A front castor of a server lift can be locked to run straight: a sprung plunger pushes a 6 mm pin into a notch in the castor's race. Design the piece that holds the plunger under the castor's mounting plate. Taking the swivel axis at the plate's underside as datum, the plunger lies level, 18 mm down, and points at the axis. Its body is threaded M12 × 1.5 and its hexagon seats 81 mm from the axis; the race has a radius of 45 mm. The wheel swings underneath, with its top 38 mm below the plate. A sideways shove on the wheel loads the pin crossways with up to about 450 N. There are two per lift, so 800 a year, for dry indoor use.

A plain lug, welded to the plate's underside, is enough. It is laser cut from 12.7 mm mild steel, drilled and tapped M12 × 1.5, and coated with the frame. That thickness gives the plunger slightly more than one diameter of thread.

The lug is 60 mm wide at the weld, where the crossways load twists it, and tapers toward the foot. It reaches 32 mm down: 18 mm to the plunger's axis and 14 mm of metal below it. This leaves 6 mm over the wheel. The lower corners are rounded to 12 mm.

With its far face 81 mm from the swivel axis, the near face stands 68 mm away, 23 mm clear of the race.

The part in CadQuery (millimetres):

```python
"""Lock lug. +y is up and z runs along the plunger.

The origin lies on the plunger's axis, midway through the lug's thickness:
18 mm below the plate's underside and 74.65 mm from the swivel axis.
"""

import cadquery as cq

T10 = 9.53
T13 = 12.7

NOSE_TOP = 150
NOSE_LOW = NOSE_TOP - T10
LOCK_Z = NOSE_LOW - 18

TAP = 12  # M12 x 1.5, through

top = NOSE_LOW - LOCK_Z

result = (
    cq.Workplane("XY")
    .polyline([(30, top), (-30, top), (-14, -14), (14, -14)])
    .close()
    .extrude(T13 / 2, both=True)
    .edges("|Z")
    .edges("<Y")
    .fillet(12)
    .faces(">Z")
    .workplane(origin=(0, 0, 0))
    .hole(TAP)
)
```
